- Carries one chain wheel of an oyster raft on its overhung end. Twenty a year; half of them are driven, and all are to be alike.
- Datum: the wheel's free face, with distances along the axis.
- Wheel: stainless, 12 thick, from 0 to 12, fixed for good. Round its bore the free face is dished, 90 wide and 3 deep, to take a weld.
- Two ball bearings 6205 (25 x 52 x 15), at 43 to 58 and 133.5 to 148.5, with a loose spacer tube between their inner rings.
- Lip seals 7 wide at 36 and 149, for shafts of 32 and 25.
- Sprocket, bore 25 with an 8 mm keyway, from 166 to 197.
- Loads in a jam: on a driven shaft 1.75 kN across the wheel's middle, 1.02 kN across the sprocket's teeth at 171, and 70 N m either way; on an undriven one 2.2 kN across the wheel's middle, when the chain is run backward, and no torque.
- Turns at 1.4 rpm in salt spray.

A driven wheel's pull acts 44.5 outside the first bearing's middle: 78 N m, or 51 MPa in a 25 mm shaft. With 23 MPa of torsion the combined stress is 64 MPa; the sprocket's pull bends its own end less. An undriven shaft bears its 2.2 kN without torsion: 98 N m, or 64 MPa again. Stainless 316 bears that easily, and the spray rules out plain steel.

It is turned from bar, 198 long. A 28 mm spigot takes the wheel, which seats against a 32 mm collar and is welded in the dish of its free face, where the spigot stands 3 proud. The collar also runs in the larger seal, and its shoulder at 43 stops the first bearing. A circlip groove at 148.5 then holds both inner rings and the spacer.

Only the two bearing seats are 25 k5. Between them the shaft is relieved to 24.8, so the first bearing slides freely there.

The keyway is 25 long and 4 deep. At 70 N m its straight 17 mm see 82 MPa. Undriven wheels leave it empty.

CAD program (CadQuery, mm):

```python
"""Stub shaft."""

import cadquery as cq

CHAIN_U = 740
WHEEL_T = 12
STUB_D, STUB_JOURNAL, STUB_RELIEF, STUB_COLLAR, STUB_SPIGOT, STUB_END_U = 25, 25.01, 24.8, 32, 28, 932  # the two journals are 25 k5
BEARING_W = 15
BEARING_FLOAT = 0.5
LIP_SEAL_W = 7  # shaft seals DIN 3760 close both ends of a housing, which is packed with grease
HOUSING_U = 770
HOUSING_L = 120
CLIP_GROOVE = 23.9
CLIP_GROOVE_W = 1.3
STUB_KEY = (8, 7, 25, 4)
STUB_KEY_U = 915


def keyway(key, z, d):
    """A DIN 6885 keyway on the +x side of a shaft along z."""
    return (
        cq.Workplane("YZ", origin=(d / 2 - key[3], 0, z))
        .slot2D(key[2], key[0], 90)
        .extrude(key[1])
    )


STUB_START = CHAIN_U - WHEEL_T / 2
SEAT_DEPTHS = (LIP_SEAL_W + BEARING_W, LIP_SEAL_W + BEARING_W + 2 * BEARING_FLOAT)  # inboard and outboard
BEARING_US = (HOUSING_U + LIP_SEAL_W, HOUSING_U + HOUSING_L - SEAT_DEPTHS[1] + BEARING_FLOAT)
STUB_L, STUB_SHOULDER, STUB_GROOVE, STUB_KEY_Z = (u - STUB_START for u in (STUB_END_U, BEARING_US[0], BEARING_US[1] + BEARING_W, STUB_KEY_U))
STUB_STEPS = (
    (STUB_JOURNAL, STUB_SHOULDER),
    (STUB_JOURNAL, STUB_SHOULDER + BEARING_W),
    (STUB_RELIEF, STUB_SHOULDER + BEARING_W + 1),
    (STUB_RELIEF, STUB_GROOVE - BEARING_W - 1),
    (STUB_JOURNAL, STUB_GROOVE - BEARING_W),
    (STUB_JOURNAL, STUB_GROOVE),
    (CLIP_GROOVE, STUB_GROOVE),
    (CLIP_GROOVE, STUB_GROOVE + CLIP_GROOVE_W),
    (STUB_D, STUB_GROOVE + CLIP_GROOVE_W),
    (STUB_D, STUB_L - 1),
    (STUB_D - 2, STUB_L),
)  # diameter and z

shaft = (
    cq.Workplane("XZ")
    .polyline([
        (0, 0),
        (STUB_SPIGOT / 2 - 1, 0),
        (STUB_SPIGOT / 2, 1),
        (STUB_SPIGOT / 2, WHEEL_T),
        (STUB_COLLAR / 2, WHEEL_T),
        (STUB_COLLAR / 2, STUB_SHOULDER - 1),
        (STUB_COLLAR / 2 - 0.5, STUB_SHOULDER),
        *((d / 2, z) for d, z in STUB_STEPS),
        (0, STUB_L),
    ])
    .close()
    .revolve(360, (0, 0, 0), (0, 1, 0))
    .cut(keyway(STUB_KEY, STUB_KEY_Z, STUB_D))
)

result = shaft
```
